In a robot joint's motor, the brake hub, the encoder hub and their spacers sit in a row on a hollow shaft. This part clamps the row against the rear bearing.

- Shaft: thread M30 × 0.75, bore 26 mm. It ends 5 mm beyond the face of the last hub.
- The last hub is Ø34.
- The hubs are keyed to the shaft, so this part passes no torque.
- Speed: up to 4,500 rpm.
- Room, measured from the hub's face: a fixed Ø35 bore for the first 2 mm, then a fixed Ø36 bore with its floor at 6.5 mm, in a cap that is screwed on after this part is tight.
- It is tightened from the shaft's open end, before anything stands in the bore, and must come off again for a new encoder.
- The surroundings are closed; a little oil may reach them.
- Needed: 600 a year, two per robot.

There is only 2.5 mm of radius between the shaft's thread and the fixed bore, so a standard locknut with outside notches does not fit. I turn a plain ring of Ø34 from free-cutting steel. It runs 0.5 mm clear of the bore and leaves 2 mm of wall outside the thread.

The nut is 5 mm high and ends flush with the shaft, 1.5 mm short of the fixed floor. That gives 6.7 turns of thread, ample for a clamp that passes no torque.

The motor starts, stops and reverses all day, and a nut held by its thread's friction alone could work loose and free the encoder's hub. So I lock it with low-strength threadlocker; a stronger grade could spoil the shallow slot when the nut has to come off. Both threads are degreased, and two turns are wetted in the nut, not on the shaft, so that none is pushed under the encoder's hub. It must cure before the motor runs. After a change of encoder the threads are cleaned and the nut is wetted afresh.

The seat and the thread are turned in one chucking. A face out of square would press on one side of the hubs and bend the shaft.

A slot 4 mm wide and 1.2 mm deep runs across the end face. A tubular driver with two tangs engages it from the open end, so no room is needed outside. Blackening keeps rust off without changing the fine thread.

The part in CadQuery (millimetres):

```python
"""Ring nut."""

import cadquery as cq

TAIL_D = 30
HUB_D = 34
NUT_H = 5
NUT_SLOT = (4, 1.2)

# Locked with low-strength threadlocker, which the driver's slot can undo
nut = (
    cq.Workplane("XY")
    .circle(HUB_D / 2)
    .extrude(NUT_H)
    .faces("|Z")
    .edges()
    .chamfer(0.2)
    .faces(">Z")
    .workplane()
    .hole(TAIL_D)
    # driver's slot
    .faces(">Z")
    .workplane(origin=(0, 0, NUT_H))
    .rect(HUB_D + 2, NUT_SLOT[0])
    .cutBlind(-NUT_SLOT[1])
)

result = nut
```
